- Drives the first gear stage of a robot arm's main axis from a servo motor. Datum: the motor's mounting face, z toward the shaft's end.
- Shaft: 22 mm diameter, ending at z = 36, with a 6 mm key and an M8 centre thread 19 mm deep.
- Mating gear: module 2, 92 teeth, 20° pressure angle, from z = 33 to 49, on a centre distance of 115 mm. The ratio is 4:1.
- Room: a bore of 56 mm diameter, ending at z = 55, fasteners included.
- Peak torque 17 N m, in both directions, up to 5,000 rpm.
- No assembly force may pass through the motor's bearings or encoder.
- Runs in grease; must come off again for service.

A press fit is ruled out by the encoder behind the shaft, so the bore is ground to 22.03 mm and slides on by hand over the key.

Something must still stop it knocking at each reversal. A 4 mm lip inside the bore rests on the shaft's end, and an M8 screw with a hardened washer clamps it there. At 18 kN of clamp force, dry friction holds 18 x 0.15 x 10 = 27 N m, more than the 17 N m peak, so the key is only a reserve. The lip and the shaft's end must therefore be degreased before they are clamped: with grease between them, at about 0.1, they hold only 18 N m, which leaves next to no margin. A 26 mm recess takes the washer and most of the screw's head, which stands 2 mm out of the gear and ends 3 mm short of the room's end.

The ratio gives 23 teeth. They are 19 mm wide against the gear's 16, so small errors along the shaft don't cost contact. A 36 mm hub, 26 mm long, reaches back along the shaft and gives the bore its length.

It is turned, hobbed and broached from 16MnCr5, then case hardened and ground. About 6.7 mm of steel remains between keyway and tooth root.

The model, in CadQuery:

```python
"""J1 pinion. z = 0 is the teeth's face toward the motor, 31 mm from the motor's mounting face; z points to the shaft's end."""

import math
import cadquery as cq

KEYS = {22: (6, 2.8)}  # shaft: key width, depth in the hub
SLIP = 0.03  # in a ground bore that is pushed on by hand
LEAD_IN = 0.6

SERVO_2KW_SHAFT, SERVO_2KW_REACH = 22, 36
J1_GEAR_M = 2
J1_PINION_Z = 23
J1_GEAR_W = 16
J1_PINION_HUB, J1_PINION_W, J1_PINION_AT = (36, -26, 0), J1_GEAR_W + 3, 31
J1_LIP_T = 4
J1_PINION_LIP_D = 18
J1_PINION_RECESS_D = 26
J1_PINION_BORE = (SERVO_2KW_SHAFT + SLIP, J1_PINION_HUB[1], SERVO_2KW_REACH - J1_PINION_AT)


def backlash(module):
    return 0.05 * module


def spur_gear(module, teeth, width):
    """Involute teeth of 20 degrees; one stands on +x."""
    pitch_r, pressure = module * teeth / 2, math.radians(20)
    base, root, tip = pitch_r * math.cos(pressure), pitch_r - 1.25 * module, pitch_r + module
    involute = lambda a: math.tan(a) - a
    half = lambda r: (math.pi * module - backlash(module)) / (4 * pitch_r) + involute(pressure) - involute(math.acos(min(base / r, 1)))
    start = max(base, root)
    radii = [start + (tip - start) * f for f in (0, 0.08, 0.25, 0.6, 1)]
    polar = lambda r, a: (r * math.cos(a), r * math.sin(a))

    profile = cq.Workplane("XY")
    for k in range(teeth):
        mid = math.tau * k / teeth
        rising = [polar(r, mid - half(r)) for r in radii]
        falling = [polar(r, mid + half(r)) for r in reversed(radii)]
        foot = polar(root, mid - half(root))
        profile = profile.lineTo(*foot) if k else profile.moveTo(*foot)
        profile = (
            profile.lineTo(*rising[0])
            .threePointArc(rising[1], rising[2])
            .threePointArc(rising[3], rising[4])
            .lineTo(*falling[0])
            .threePointArc(falling[1], falling[2])
            .threePointArc(falling[3], falling[4])
            .lineTo(*polar(root, mid + half(root)))
        )
    return (
        profile.close()
        .extrude(width)
        .edges("|Z")
        .filter(lambda e: math.hypot(e.Center().x, e.Center().y) < root + 0.01)
        .fillet((0.32 + 3.8 / teeth) * module)
    )


d, z0, z1 = J1_PINION_BORE
hub_d, hub_z0, hub_z1 = J1_PINION_HUB
hub = cq.Workplane("XY", origin=(0, 0, hub_z0)).circle(hub_d / 2).extrude(hub_z1 - hub_z0)

# A bore with a lead-in at its mouth, the lip and the recess.
bore = (
    cq.Workplane("XZ")
    .polyline([
        (0, z0),
        (d / 2 + LEAD_IN, z0),
        (d / 2, z0 + LEAD_IN),
        (d / 2, z1),
        (J1_PINION_LIP_D / 2, z1),
        (J1_PINION_LIP_D / 2, z1 + J1_LIP_T),
        (J1_PINION_RECESS_D / 2, z1 + J1_LIP_T),
        (J1_PINION_RECESS_D / 2, J1_PINION_W),
        (0, J1_PINION_W),
    ])
    .close()
    .revolve(360, (0, 0, 0), (0, 1, 0))
)

key_width, key_depth = KEYS[SERVO_2KW_SHAFT]
keyway = cq.Workplane("XY", origin=(0, 0, z0)).box(
    SERVO_2KW_SHAFT / 2 + key_depth, key_width, J1_PINION_W - z0, centered=(False, True, False)
)

result = spur_gear(J1_GEAR_M, J1_PINION_Z, J1_PINION_W).union(hub).cut(bore).cut(keyway)
```
